- Covers the right-hand water outlet in a pool robot's deck. A separate guard below it protects fingers.
- Datum: the outlet's vertical axis, with height 0 at the foot of the deck's collar.
- Collar bore: 75.6 mm across at height 39, widening downward by 0.6° a side.
- The deck's skin falls outward across the bore, from a height of about 36 to 15 mm. The grille should continue it.
- Two seats in the deck, in pockets 7.6 mm wide: one 44 mm inboard at height 32, one 44 mm outboard at height 8. Each has a pilot hole for a 2.9 mm screw. The pockets end about 47.8 mm from the axis.
- 13.5 m³/h flows up through it. Leave at least 3,000 mm² open, but hold back anything 12 mm across.
- Chlorinated water and sun; visible, in the deck's colour.
- 20,000 a year.

The sloping skin sets the form: a ring cut from a vertical cylinder, its top following the deck 0.3 mm proud and its underside 9 mm below the skin. Only at the outboard end is the underside flat, at height 7.3, about 7 mm below the skin. All its walls stay upright but for draft, so a plain two-part injection mould makes it. Under the ears the lower half must form the ring's outside, which elsewhere widens downward by 1°; here that would be an undercut of up to 0.09 mm. So these patches, 7 mm wide, are flat and lean 1° the other way. ABS takes the deck's paint.

Five slats at 12 mm pitch leave gaps of about 11 mm at most. They are 1.2 to 1.9 mm thick, thinnest at the top for draft, and leave about 3,400 mm² open. They are turned 8° from crosswise.

The ring's wall is 1.6 to 2.7 mm. It clears the bore by 0.2 to 0.4 mm, enough for paint on both, and by up to 0.9 mm at the flat patches.

Two ears, 7 mm wide and 2.5 mm thick, reach the seats at their different heights, each with a 3.2 mm hole. The outer ear ends in a flat set back 0.2 mm. The gate lies there, so its vestige doesn't foul the pocket.

CAD program (FreeCAD, mm):

```python
"""Right grille. The outlet's axis is at x = -89, y = 74, and the foot of the deck's collar at z = 150; outboard is -x. It is drawn as the left one, at x = 89, then mirrored."""

import FreeCAD as App
import Part
from FreeCAD import Vector
from math import acos, asin, atan2, cos, pi, radians, sin, tan

WALL, DRAFT = 2.5, 1
GATE_FLAT = 0.2  # the outer ear's end is cut back so much, which leaves room for the gate's vestige
SMALL = (2.9, 9.5, 2.3, 3.2, 6.5)
FINE = 0.6  # draft of the slats
EDGE_Z = 157
TOP_Z = 188
DECK_PLAN = (144, 144, -68, 328, 68, 75, 900, 450)
DOME = [(EDGE_Z, DECK_PLAN), (176, (91, 103, -36, 308, 52, 48, 600, 500)), (TOP_Z, (32, 66, 2, 272, 6, 6, 900, 900))]
OUTLET_X, OUTLET_Y, GRILLE_R, GRILLE_H, SLATS, SLAT_PITCH, SLAT_T, SLAT_ANGLE = 89, 74, 37.5, 9, 5, 12, 1.6, -8
EARS, EAR_W = [(OUTLET_X - 44, 182), (OUTLET_X + 44, 158)], 7  # x, and z of the seat
COLLAR_Z = 150


def post(x, y, root, tip, d):
    """A round boss, or the pin that forms a hole: d across at its tip, wider at its root."""
    h = abs(tip - root)
    return Part.makeCone(d / 2 + h * tan(radians(DRAFT)), d / 2, h, Vector(x, y, root), Vector(0, 0, tip - root))


def pad(x, y, root, tip, w, l, draft=DRAFT, turn=0):
    """A rib, block or pocket, upright from its root: w by l at its tip, wider at its root."""
    h = tip - root
    grow = h * tan(radians(draft))
    block = Part.makeWedge(-w / 2 - grow, 0, -l / 2 - grow, -l / 2, -w / 2,
                           w / 2 + grow, h, l / 2 + grow, l / 2, w / 2)
    block.rotate(Vector(0, 0, 0), Vector(1, 0, 0), 90)  # the wedge tapers along y
    block.rotate(Vector(0, 0, 0), Vector(0, 0, 1), turn)
    block.translate(Vector(x, y, root))
    return block


def arc(a, b, c):
    return Part.Arc(a, b, c).toShape()


def line(a, b):
    return Part.LineSegment(a, b).toShape()


def plan(z, outline):
    """An outline of arcs and two straight sides at height z."""
    w0, w1, y0, y1, r0, r1, bow0, bow1 = outline
    x0, x1 = w0 - r0, w1 - r1
    a0, a1 = asin(x0 / (bow0 - r0)), asin(x1 / (bow1 - r1))
    c0 = Vector(x0, y0 + bow0 - (bow0 - r0) * cos(a0), z)
    c1 = Vector(x1, y1 - bow1 + (bow1 - r1) * cos(a1), z)
    side = atan2((c1 - c0).y, (c1 - c0).x) - acos((r0 - r1) / (c1 - c0).Length)
    front = [c0 + Vector(cos(a), sin(a), 0) * r0 for a in (a0 - pi / 2, (a0 - pi / 2 + side) / 2, side)]
    rear = [c1 + Vector(cos(a), sin(a), 0) * r1 for a in (side, (side + pi / 2 - a1) / 2, pi / 2 - a1)]
    far_front, far_rear = [[Vector(-p.x, p.y, z) for p in corner[::-1]] for corner in (front, rear)]
    return Part.Wire([arc(far_front[2], Vector(0, y0, z), front[0]), arc(*front), line(front[2], rear[0]), arc(*rear),
                      arc(rear[2], Vector(0, y1, z), far_rear[0]), arc(*far_rear), line(far_rear[2], far_front[0]), arc(*far_front)])


def crown(drop):
    """A solid whose top is the deck's outer skin, lowered by drop."""
    return Part.makeLoft([plan(z - drop, outline) for z, outline in DOME], True, False, False, 8)


def make_ear(x, z):
    """An ear with a round end and a screw hole, its seat at height z."""
    r = EAR_W / 2
    inward = 1 if x < OUTLET_X else -1
    x_in = x + inward * (abs(x - OUTLET_X) - GRILLE_R + 1.4)
    a, b = Vector(x, OUTLET_Y - r, z), Vector(x, OUTLET_Y + r, z)
    c, d = Vector(x_in, OUTLET_Y + r, z), Vector(x_in, OUTLET_Y - r, z)
    outline = Part.Wire([arc(a, Vector(x - inward * r, OUTLET_Y, z), b), line(b, c), line(c, d), line(d, a)])
    ear = Part.Face(outline).extrude(Vector(0, 0, WALL))
    return ear.cut(Part.makeCylinder(SMALL[3] / 2, WALL + 2, Vector(x, OUTLET_Y, z - 1)))


def make_grille_left():
    grille = post(OUTLET_X, OUTLET_Y, COLLAR_Z, TOP_Z + 1, 2 * GRILLE_R - 0.3)

    # the openings between the slats
    openings = post(OUTLET_X, OUTLET_Y, TOP_Z + 2, COLLAR_Z - 1, 2 * GRILLE_R - 4.8)
    openings.rotate(Vector(OUTLET_X, OUTLET_Y, 0), Vector(0, 0, 1), SLAT_ANGLE)  # the cone's seam lies within the middle slat
    openings = openings.cut([pad(OUTLET_X, OUTLET_Y + (k - SLATS // 2) * SLAT_PITCH, COLLAR_Z, TOP_Z + 1, 90, SLAT_T - 0.4, draft=FINE, turn=SLAT_ANGLE) for k in range(SLATS)])
    grille = grille.cut(openings)

    grille = grille.common(crown(-0.3))
    grille = grille.cut(crown(GRILLE_H))

    # under the ears the lower mould half forms the ring's outside, so it leans the other way
    grille = grille.cut([pad(x, OUTLET_Y, z - 10, z, 2 * (abs(x - OUTLET_X) - GRILLE_R + 0.25), EAR_W) for x, z in EARS])
    for x, z in EARS:
        grille = grille.fuse(make_ear(x, z)).removeSplitter()

    x, z = EARS[1]
    gate = Part.makeBox(10, 2 * EAR_W, WALL + 2, Vector(x + EAR_W / 2 - GATE_FLAT, OUTLET_Y - EAR_W, z - 1))
    return grille.cut(gate)


result = make_grille_left().mirror(Vector(0, 0, 0), Vector(1, 0, 0))
Part.show(result)
```
